A ball screw's thrust bearings need a home between an actuator's motor plate and its barrel. Distances are forward from the plate's front face. The plate has a pocket 53.2 mm square with 7 mm corners, 1.5 mm deep; the barrel begins at 36 mm, is 52 mm square with a 40 mm bore, and has M6 threads on a 38 mm square for screws that come through from the plate. The two bearings, 28 mm outside and 16 mm wide together, begin at 10 mm. A 24 x 4 mm seal follows them on a 16 mm spacer. Behind them a retainer, 44 x 5 mm with a 27.9 mm nose 2 mm long, clamps the outer rings with four M4 x 12 screws on a 36 mm circle. A rubber buffer, 33 x 6 mm with a 22 mm bore, must end 44 mm out. Thrust reaches 2.46 kN in either direction, in a dry hall, and 500 blocks are made a year.

Both bearings and the seal are seated from the rear, so their bores are cut in one set-up on the mill and share one axis. The spigot, 39.9 x 4 mm, is then turned to centre the barrel. The material is 6061-T6, anodised.

In pull, the outer ring bears on the step between the 28 mm seat and the seal's bore. After the chamfers about 99 mm² remain: 2,457 / 99 = 25 MPa. In push, the retainer's screws take 614 N each on 12 - 5 - 0.5 = 6.5 mm of thread; the holes are tapped 9 mm deep.

The seat is 17.5 mm deep for 16 mm of bearing. The retainer's nose therefore enters 1.5 mm and its flange stays 0.5 mm off the floor, so it always clamps the rings first. The recess for it is 45 mm wide and 10 mm deep.

The body is 37.5 mm long, 1.5 mm of it in the plate's pocket. The front recess, 32 mm wide, grips the buffer and backs its whole face. The M6 screws pass in 6.6 mm holes.

The part in build123d (millimetres):

```python
"""Bearing block. Its z points forward from the floor of the plate's pocket, 1.5 mm behind the plate's front face."""

import math
from build123d import *

PITCH = {4: 0.7, 6: 1.0, 8: 1.25}  # ISO coarse
CLEAR = {4: 4.5, 5: 5.5, 6: 6.6}  # ISO 273 medium
LEAD_IN = 0.5
EDGE = 0.3
DRILL_POINT = 118
NEST_DEPTH = 1.5
TIE_SQUARE = 38  # ISO 15552, size 40
CAP_W = 53
CAP_R = 7
SPIGOT_D, SPIGOT_L = 39.9, 4
BLOCK_SHOWS = 36
BLOCK_L = BLOCK_SHOWS + NEST_DEPTH
RECESS_D, RECESS_DEPTH = 45, 10
THROAT = 18  # round the spacer
THRUST_BEARING = (12, 28, 8)  # 7001
JOURNAL_D, SEAT_D, BEARING_W = THRUST_BEARING
RETAINER_NOSE = 2
RETAINER_GAP = 0.5  # under its flange, so that the nose clamps the outer rings at any width of the pair
RETAINER_CIRCLE = 36
RETAINER_THREAD_L = 9
SEAL_D = 24
SEAL_DEPTH = 4.5
SEAT_DEPTH = RECESS_DEPTH - RETAINER_GAP + RETAINER_NOSE + 2 * BEARING_W
REAR_BUFFER_D = 32
REAR_BUFFER_IN = 2


def corners(width, height, mid=0):
    return [(x * width / 2, mid + y * height / 2) for x, y in ((1, 1), (-1, 1), (-1, -1), (1, -1))]


TIES = corners(TIE_SQUARE, TIE_SQUARE)
RETAINER_SCREWS = [(x * RETAINER_CIRCLE / 2, y * RETAINER_CIRCLE / 2) for x, y in ((1, 0), (0, 1), (-1, 0), (0, -1))]
UP = (Align.CENTER, Align.CENTER, Align.MIN)


def half_section(*points):
    """The face that a round piece is revolved from, through (diameter, z) points."""
    with BuildSketch(Plane.XZ) as sketch:
        Polygon(*[(d / 2, z) for d, z in points], align=None)
    return sketch.sketch


def point_of(d):
    """Length of a drill's point."""
    return d / 2 / math.tan(math.radians(DRILL_POINT / 2))


def stepped(d, depth, pilot, pilot_depth):
    """Cutter for a blind tapped or reamed hole with a chamfered mouth, down from z = 0."""
    with BuildPart() as cutter:
        revolve(half_section((0, 0), (d + 2 * EDGE, 0), (d, -EDGE), (d, -depth), (pilot, -depth), (pilot, -pilot_depth),
                             (0, -pilot_depth - point_of(pilot))), Axis.Z)
    return cutter.part


def tapped(d, depth):
    return stepped(d, depth, round(d - PITCH[d] + 0.01, 1), depth + 3 * PITCH[d])


def rims(part, z, *diameters):
    """The circular edges of those diameters that lie at z."""
    return [e for e in part.edges().filter_by(GeomType.CIRCLE)
            if abs(e.arc_center.Z - z) < 1e-6 and abs(e.normal().Z) > 0.99 and any(abs(2 * e.radius - d) < 1e-6 for d in diameters)]


def end_edges(part, end):
    """The outer edges of the front (-1) or rear (0) face."""
    return part.faces().sort_by(Axis.Z)[end].outer_wire().edges()


screw_hole = tapped(4, RETAINER_THREAD_L)
top = BLOCK_L + SPIGOT_L
with BuildPart() as block:
    with BuildSketch():
        RectangleRounded(CAP_W, CAP_W, CAP_R)
        with Locations(*TIES):
            Circle(CLEAR[6] / 2, mode=Mode.SUBTRACT)
    extrude(amount=BLOCK_L)
    chamfer(end_edges(block, 0) + end_edges(block, -1), EDGE)
    with Locations((0, 0, BLOCK_L)):
        Cylinder(SPIGOT_D / 2, SPIGOT_L, align=UP)
    revolve(half_section((0, 0), (RECESS_D, 0), (RECESS_D, RECESS_DEPTH), (SEAT_D, RECESS_DEPTH), (SEAT_D, SEAT_DEPTH),
                         (SEAL_D, SEAT_DEPTH), (SEAL_D, SEAT_DEPTH + SEAL_DEPTH), (THROAT, SEAT_DEPTH + SEAL_DEPTH),
                         (THROAT, top - REAR_BUFFER_IN), (REAR_BUFFER_D, top - REAR_BUFFER_IN),
                         (REAR_BUFFER_D, top), (0, top)), Axis.Z, mode=Mode.SUBTRACT)
    chamfer(rims(block, top, SPIGOT_D) + rims(block, RECESS_DEPTH, SEAT_D) + rims(block, SEAT_DEPTH, SEAL_D), LEAD_IN)
    chamfer(rims(block, top, REAR_BUFFER_D), EDGE)
    with Locations(*[Location((x, y, RECESS_DEPTH), (180, 0, 0)) for x, y in RETAINER_SCREWS]):
        add(screw_hole, mode=Mode.SUBTRACT)

result = block.part
```
